- One at each end of a motor's armature core, to keep its 190 loose steel sheets pressed together on the shaft.
- Shaft seat: 40.04 diameter, ground.
- Core: 95 long, 120 across, with six 12 mm air holes centred on a 60 circle. These must stay open at both ends.
- Datum: the core's end face. At the front a 72 mm ring sits on the same shaft, 6 from the core; at the rear, 18 are free.
- Torque goes through a key inside the core, so this part carries only the clamping force.
- 1,500 rpm, up to 140 °C.
- 4,000 a year.

The air holes decide the outside. Their inner edges lie at radius 24, so the collar is 47 mm across and leaves 0.5 mm free. The sheets are held close to the shaft, on a face about 2.5 mm wide.

It needs no thread or screw. The bore is 40 mm on a 40.04 mm seat, and that press fit holds the stack once it has been squeezed. A width of 6 mm fills the space at the front exactly, so the ring there backs it up; the same piece serves the rear.

S355 tube of 48.3 mm outside is close to size already, so turning takes off little and wastes no core. All four edges have 0.5 mm chamfers: the inner ones start the press, and the others remove burrs that could lift a sheet.

The model, in CadQuery:

```python
"""Core collar."""

import cadquery as cq

LEAD_IN = 0.5
CORE_COLLAR_D, CORE_COLLAR_T = 47, 6  # clamps the stack inside its vents
CORE_SEAT = 40

result = (
    cq.Workplane("XY")
    .circle(CORE_COLLAR_D / 2)
    .circle(CORE_SEAT / 2)
    .extrude(CORE_COLLAR_T)
    .faces("<Z or >Z")
    .edges()
    .chamfer(LEAD_IN)
)
```
